**Shutter over an earthing shaft**

A crew must lift this shutter before the lever fits the shaft. We need 900 a year, three for each switchgear unit.

Seen from the front, with the shaft as datum (right, up):

- The fascia has a Ø35 opening round the shaft. A second opening, for the knob, spans −45 to −23 across and 23 to 83 up. The knob's opening must stay covered, with the shutter up or down.
- The shutter rises 38 mm and must stop by itself at both ends.
- It runs on two fixed posts of Ø8, at −11, 64 and −11, 92. Shoulders behind and wave washers in front hold it by friction, with 2 mm between them for the sheet.
- The knob is held by an M5 screw at −34, 34, and moved with about 10 N.
- In the breaker bay, an interlock bars the shutter. Its foot is a ledge 107 up, from −24 rightward, and reaches 11 mm behind the sheet.
- Indoor air; handled with gloves.

This is a flat slide with one bend, so it is laser-cut from 2 mm DC01, folded and powder coated.

The plate is 68 mm wide. Its lower edge lies 19 mm below the shaft, half the lift. Down, it overlaps the Ø35 opening by 1.5 mm; up, it clears it by the same amount. It reaches high enough to stay behind the knob's opening in both positions.

One slot runs over both posts. The upper post stops the shutter when it is down and the lower one when it is up, so there are no separate stops. The slot is 8.5 mm wide, which leaves room for the coating on both sides of the Ø8 posts.

The top edge is folded 11 mm to the rear. This lip stands 1 mm under the interlock's foot and meets it with a broad face.  The lip also stiffens the plate.

The knob's hole is Ø5.2.

The model, in build123d:

```python
"""Earth shutter, drawn down and seen from the front: x to the right, y up, z = 0 on the sheet's rear face.
The origin is level with the earthing shaft and 53 to the right of it, so the shaft lies at x = -53."""

import math
from build123d import *

T = 2
SOCKET_DX, SOCKET_D = 53, 35
KNOB_DX = (-87, 96)
KNOB_RISE = 34
SHUTTER_LIFT = 38
GUIDE_DX = 64
GUIDE_DZ = (64, 92)
SLIDE_SLOT = 8.5


def heading(a, b):
    return math.degrees(math.atan2(b[1] - a[1], b[0] - a[0]))


CUT = Mode.SUBTRACT


def circles(points, d, mode=CUT):
    with Locations(*points):
        Circle(d / 2, mode=mode)


def slot(a, b, w, mode=Mode.ADD):
    with Locations(((a[0] + b[0]) / 2, (a[1] + b[1]) / 2)):
        SlotCenterToCenter(math.dist(a, b), w, rotation=heading(a, b), mode=mode)


def strip(path, t, r=None):
    """A band of thickness t along a middle line, bent to the inside radius r (one thickness if left out)."""
    with BuildSketch() as band:
        with BuildLine():
            FilletPolyline(*path, radius=(r or t) + t / 2)
        trace(line_width=t)
    return band.sketch


def fold(axis, path, t, start, end, r=None):
    """Bent sheet that runs along an axis; path is its middle line in the other two coordinates."""
    plane, way = {"X": (Plane.YZ.offset(start), (1, 0, 0)), "Y": (Plane.XZ.offset(-start), (0, 1, 0)), "Z": (Plane.XY.offset(start), (0, 0, 1))}[axis]
    extrude(plane.location * strip(path, t, r), end - start, dir=way)


def slide_slot(x, low, high, mode=CUT):
    """Its ends stop on posts of 8 at these heights."""
    play = (SLIDE_SLOT - 8) / 2
    slot((x, low + play), (x, high - play), SLIDE_SLOT, mode)


side = -1

knob, top = KNOB_DX[side > 0], GUIDE_DZ[1] + 10
x0, x1 = sorted((side * (SOCKET_DX - SOCKET_D / 2 - 2.5), knob + side * 14))
with BuildPart() as plate:
    fold("X", [(-SHUTTER_LIFT / 2, T / 2), (top + 1.5 * T, T / 2), (top + 1.5 * T, -11)], T, x0, x1)
    with BuildSketch():
        slide_slot(side * GUIDE_DX, GUIDE_DZ[0] - SHUTTER_LIFT, GUIDE_DZ[1], Mode.ADD)
        circles([(knob, KNOB_RISE)], 5.2, Mode.ADD)
    extrude(amount=T, mode=CUT)

result = plate.part
```
